The swinging arm of a hospital touchscreen turns on a fixed steel pin, 25 mm across, and should stay where it is left. A disc spring gives the friction. It has a 16.3 mm bore, is 31.5 mm outside and 2.45 mm high when free, and must be held at 2.0 mm, where it presses with 3.3 kN. The spring lies in a recess of the arm, its top level with the arm's upper face; the pin ends 3 mm below that face and has an M8 thread in its end. What is wanted is the piece on top that holds the spring at that height for years without adjustment. It is in plain sight and gets wiped. One per cart, 300 carts a year.

If a screw pressed the spring directly, the friction would depend on how hard someone tightened it. So the cap has a stem 16 mm across and exactly 3 mm long, which lands on the pin. The screw can then be drawn fully tight, while the cap's underside stops level with the arm's face and leaves the spring its 2.0 mm. The stem also centres the spring.

The head is 31.5 mm across, as wide as the spring, and 8 mm thick. The spring's upper edge bears close round the stem, so the head is loaded mainly in shear, where the countersink leaves 7 mm: 3,300 / (π × 16 × 7) = 9 MPa. Aluminium would be ample for that load, but not for the rubbing.

The cap stands still on the pin while the arm swings, and the spring slips where its lever is shorter: at its upper edge, on the cap. Under 3.3 kN its hard steel would wear into bare 6061-T6, and each 0.1 mm takes about a fifth of the force. So the cap is of stainless steel 420, turned and countersunk, then hardened to at least 50 HRC. Two hard steels would still wear too fast if they ran dry, so the underside gets a smear of molybdenum disulphide grease round the stem when the cap is fitted. The arm is held mainly by the friction washer beneath it, which stays dry.

Ten quarter turns a day for ten years make 490 m of slip at that edge. With 10⁻⁶ mm³ per newton and metre, a cautious figure for greased hard steel, the wear is 3,300 × 490 × 10⁻⁶ = 1.6 mm³. The spring's edge leans by only 1 in 30, so that makes a band 1.4 mm wide and at most 0.05 mm deep, which costs a tenth of the force.

A countersunk M8 sits flush in the top, and a 2 mm chamfer breaks the edge, so there is nothing to catch a sleeve or a cloth.

CAD program (CadQuery, mm):

```python
"""Pivot cap, of stainless steel 420 hardened to at least 50 HRC: the disc spring slips on its underside, which is greased."""

import cadquery as cq

CLEAR = {2: 2.4, 2.5: 2.9, 3: 3.4, 4: 4.5, 5: 5.5, 6: 6.6, 8: 9, 10: 11, 12: 13.5}

LINK_HIGH = 36
PIVOT_D = 16
SPRING_D = 31.5
SPRING_HIGH = 2
CAP_HIGH = 8
KING_PIN_TOP = LINK_HIGH - SPRING_HIGH - 1  # z = 0 is the link's underside


def make_pivot_cap():
    """It is drawn tight on the pin, and then presses the disc spring by 0.45."""
    return (
        cq.Workplane("XY", origin=(0, 0, KING_PIN_TOP))
        .circle(PIVOT_D / 2)
        .extrude(LINK_HIGH - KING_PIN_TOP)
        .faces("<Z").edges().chamfer(0.4)
        .faces(">Z").workplane()
        .circle(SPRING_D / 2)
        .extrude(CAP_HIGH)
        .faces(">Z").edges().chamfer(2)
        .faces(">Z").workplane()
        .cskHole(CLEAR[8], round(2.24 * 8 + 0.1, 1), 90)
    )


result = make_pivot_cap()
```
